- A pale border round the dark window panel on a work vehicle's nose, and another at its tail. It must hold the 5 mm panel and hide the deck's cut end.
- Datum: centre line and ground; sizes are (sideways, height) in mm, alike on both sides.
- Deck's end profile: (133, 800), (155, 778), (157, 752), (260, 752), (288, 724).
- Two frame uprights offer a screw each at (70, 502), from behind. An M6 screw at (70, 668), from the front, holds the panel itself to each upright; its head is 14 mm across.
- Keep clear: camera lenses 24 across at (190, 668), lamps 104 × 26 at (200, 692), stop buttons 40 across at (140, 610).
- At the nose, a steel bar stands 36 mm ahead of the panel.
- Sun, rain, branches.
- 20 a year.

Twenty a year doesn't pay for a mould of this size, so the frame is routed from thick ASA sheet, which keeps its colour outdoors.

The outer edge follows the deck's profile a few millimetres outside it, then tapers down to the uprights' screws. That makes it 584 mm wide and 314 mm high. A constant 28 mm band leaves lenses, lamps and buttons free and puts the uprights' screws in its middle. All corners have 8 mm radii: a 16 mm router cutter leaves them in the inside corners anyway, and its path rounds the outside ones.

It is 32 mm thick, which stays 4 mm behind the steel bar and gives depth for screws from the back. Eight blind pilot holes, 3.3 mm wide and 18 mm deep, take tapping screws: six clamp the panel and two hold the foot to the uprights, while the panel's own M6 screws hold the upper part. No screw shows in the frame's front.

A 6 mm bevel runs round both front edges. The top edge has no holes: nothing is fixed there, and a blind hole that opens upward would only catch rain.

The part in CadQuery (millimetres):

```python
"""Light frame. The pale frame on nose and tail; it lies on its back, with the vehicle's height along y."""

import cadquery as cq

FRAME_X = 70
PANEL_SCREW_Z = 502
LIGHT_FRAME = [(136, 802), (161, 777), (161, 755), (261, 755), (292, 721), (292, 657), (249, 618), (187, 501), (150, 488)]
LIGHT_FRAME_W = 28
LIGHT_FRAME_T = 32
LIGHT_FRAME_BEVEL = 6
LIGHT_FRAME_SCREWS = [(side * x, z) for side in (-1, 1) for x, z in ((110, 788), (278, 690), (196, 548))]
Z = cq.Vector(0, 0, 1)


def both_sides(points):
    """A symmetric outline from its +x half."""
    return [*points, *[(-x, y) for x, y in reversed(points)]]


def inset(points, by):
    """The line that runs at a distance on the right of a closed polyline."""
    points, out = [cq.Vector(x, y) for x, y in points], []
    for k, p in enumerate(points):
        before = p - points[k - 1]
        after = points[(k + 1) % len(points)] - p
        a, b = before.normalized().cross(Z), after.normalized().cross(Z)
        q = p + (a + b) * (by / (1 + a.dot(b)))
        out.append((q.x, q.y))
    return out


UPRIGHT_SCREWS = [(side * FRAME_X, PANEL_SCREW_Z) for side in (-1, 1)]


def light_frame_block(points):
    """A block as thick as the light frame, with corner radii that suit a 16 mm router cutter."""
    return cq.Workplane("XY").polyline(points).close().extrude(LIGHT_FRAME_T).edges("|Z").fillet(8)


outer = both_sides(LIGHT_FRAME)
inner = inset(outer, LIGHT_FRAME_W)
screw_holes = cq.Workplane("XY").pushPoints(LIGHT_FRAME_SCREWS + UPRIGHT_SCREWS).circle(3.3 / 2).extrude(18)

result = (
    light_frame_block(outer)
    .cut(light_frame_block(inner))
    .faces(">Z")
    .edges()
    .chamfer(LIGHT_FRAME_BEVEL)
    .cut(screw_holes)
)
```
